- Raises and lowers a bar with four hold-down wheels through 85 mm when its knob is turned by hand. It must stay where it is left.
- Datum: the top of the jack's base plate.
- Base: 10 mm thick, with a 10 mm hole and the closed top of a beam right under it.
- The bar is 40 mm high, has an M16 thread right through, and slides on two posts.
- A crosspiece on the posts lies from 125 to 137 mm and has a 12 mm hole.
- The knob's hub has a 12 mm bore and reaches from 138 to 160 mm. A 4 mm pin crosses it at 147 mm.
- Loads along the axis: about 200 N down from the bar's weight, up to 240 N up from the wheels.
- Used at each change of wood size, among dust and glue.
- 120 a year.

The screw turns in place and the bar climbs on it, so the knob keeps its height. It is turned from C45 bright bar and left uncoated.

The M16 part is 124.6 mm long and fits between base and crosspiece with 0.4 mm of play. Its two ends are the shoulders that take the load both ways, so no collars or nuts are needed. It is threaded all along, because the bar uses the full height: 40 mm of its own and 85 mm of travel.

The pitch of 2 mm climbs at only 2.5 degrees, well under the 8.5 degrees that a friction of 0.15 holds. The price is 42.5 turns for the whole range.

The lower journal is 9.95 mm and 8 mm long. It ends 2 mm above the beam, so the shoulder carries the weight. The upper one is 11.95 mm, runs through the crosspiece into the knob, and is cross-drilled 4 mm for its pin.

The model, in OpenSCAD:

```openscad
// Height screw. M16, trapped between base and yoke; the knob is pinned on.

$fn = 96;

WOOD_HEIGHTS = [15, 100];
BAR_H = 40;
JACK_D = 16;
YOKE_T = 12;
JACK_L = BAR_H + WOOD_HEIGHTS[1] - WOOD_HEIGHTS[0];
JACK_NECK = 11.95;
JACK_PLAY = 0.4;

START = -8;
FOOT_D = 9.95;
THREAD_END = JACK_L - JACK_PLAY;
END = JACK_L + YOKE_T + 21;
LEAD = 0.5;
THREAD_LEAD = 1;
PIN_D = 4;
PIN_Z = JACK_L + YOKE_T + 10;


// A stepped shaft along z with chamfered ends.
module shaft() {
    rotate_extrude()
        polygon([
            [0, START],
            [FOOT_D / 2 - LEAD, START],
            [FOOT_D / 2, START + LEAD],
            [FOOT_D / 2, 0],
            [JACK_D / 2 - THREAD_LEAD, 0],
            [JACK_D / 2, THREAD_LEAD],
            [JACK_D / 2, THREAD_END - THREAD_LEAD],
            [JACK_D / 2 - THREAD_LEAD, THREAD_END],
            [JACK_NECK / 2, THREAD_END],
            [JACK_NECK / 2, END - LEAD],
            [JACK_NECK / 2 - LEAD, END],
            [0, END]
        ]);
}


difference() {
    shaft();
    translate([-10, 0, PIN_Z])
        rotate([0, 90, 0])
            cylinder(d = PIN_D, h = 20);
}
```
